- Bottom of a tall electrical cabinet on a food machine; it fastens the cabinet to the base.
- Datum: the cabinet's front corner on the door side, x across, y back.
- The cabinet's sheet walls stand on it: outline 167 × 285 mm, corners bent to 3.5 mm outside. The side away from the door and nearly all of the front are open at the bottom, toward a moving axis. Its casing runs in over the floor, 7.5 mm above the bars described below.
- Below lie two steel bars 38 mm wide, centred at y = 36 and 259, each with M5 threads at x = 27 and 132.
- An upright machine plate begins at x = 176.
- Load: an 18 kg cabinet, also held to a post higher up.
- 200 a year.

The two bars carry the weight, so the floor only has to join them to the walls. I laser-cut a flat blank from 1.52 mm 304 and weld the walls to its top face.

It needs no flanges. The front edge overhangs its bar by only 17 mm. The rear edge overhangs by 7 mm, and there the upright wall stiffens it once it is welded on.

The blank is 162 × 285 mm with 3.5 mm corners. The two on the door side follow the bent walls, so the weld has an even edge to run along; the other two are only rounded off. On the side away from the door it stops 5 mm short of the outline, 14 mm from the machine plate.

Four 5.5 mm holes match the threads in the bars. The screws go in from above, through the open door, so the cabinet can be taken off without turning the machine over. They have button heads, 2.75 mm high, which stay 3.2 mm under the moving casing.

The part in build123d (millimetres):

```python
"""Cabinet floor. The origin is the machine's: the brief's datum lies at x = -417, y = 110, and the floor's underside at z = 9.53."""

import math
from build123d import *

UP = (0, 0, 1)
RIGHT = (1, 0, 0)
BACK = (0, 1, 0)
ADD, CUT = Mode.ADD, Mode.SUBTRACT


def at(point, way=UP, x=None):
    """A place whose z points along way; a screw's head lies on that side."""
    return Location(Plane(origin=point, z_dir=way, x_dir=x or (BACK if abs(Vector(way).X) > 0.95 else RIGHT)))


G18 = 1.21
G16 = 1.52
G14 = 1.9
G11 = 3.04
P5 = 4.76
P10 = 9.53
BEND = {G18: 1.5, G16: 2, G14: 2, G11: 4, P5: 6}  # inside radius
CLEAR = {3: 3.4, 4: 4.5, 5: 5.5, 6: 6.6, 8: 9, 10: 11}
OUTRIGGER_Y = (146, 369)
CAB_X = (-417, -250)
CAB_Y = (110, 395)
CAB_Z = (P10, 970)
CAB_FLOOR_SCREWS = [at((x, y, CAB_Z[0] + G16)) for x in (-390, -285) for y in OUTRIGGER_Y]


def shape(corners):
    """A face through corners (u, v); a third number rounds that corner."""
    points, runs = [Vector(*c[:2]) for c in corners], []
    for k, (corner, p) in enumerate(zip(corners, points)):
        a, b = (points[k - 1] - p).normalized(), (points[(k + 1) % len(points)] - p).normalized()
        if len(corner) > 2 and corner[2]:
            half = math.radians(a.get_angle(b)) / 2
            reach = corner[2] / math.tan(half)
            runs.append((p + a * reach, p + (a + b).normalized() * corner[2] * (1 / math.sin(half) - 1), p + b * reach))
        else:
            runs.append((p,))
    edges = []
    for run, after in zip(runs, runs[1:] + runs[:1]):
        edges += [Edge.make_three_point_arc(*run)] if len(run) > 1 else []
        edges += [Edge.make_line(run[-1], after[0])] if (run[-1] - after[0]).length > 1e-6 else []
    return Face(Wire(edges))


def rect(u0, u1, v0, v1, radius=0):
    return [(u0, v0, radius), (u1, v0, radius), (u1, v1, radius), (u0, v1, radius)]


def prism(plane, corners, start, end, mode=ADD):
    """Sketches corners on plane and extrudes them from start to end."""
    with BuildSketch(Plane(plane).offset(start) if isinstance(plane, Location) else plane.offset(start)) as sketch:
        add(shape(corners))
    extrude(sketch.sketch, amount=end - start, mode=mode)


def along_z(corners, z0, z1, mode=ADD):
    prism(Plane.XY, corners, z0, z1, mode)


def rounds(places, d, z0, z1, mode=ADD):
    """A cylinder from z0 to z1 at each place, or at each (x, y)."""
    with Locations(*[(p if isinstance(p, Location) else Pos(*p)) * Pos(0, 0, (z0 + z1) / 2) for p in places]):
        Cylinder(d / 2, abs(z1 - z0), mode=mode)


def holes(places, d, depth, start=0):
    rounds(places, d, -start - depth, -start, CUT)


with BuildPart() as floor:
    along_z(rect(CAB_X[0], CAB_X[1] - 5, *CAB_Y, BEND[G16] + G16), CAB_Z[0], CAB_Z[0] + G16)
    holes(CAB_FLOOR_SCREWS, CLEAR[5], G16)

result = floor.part
```
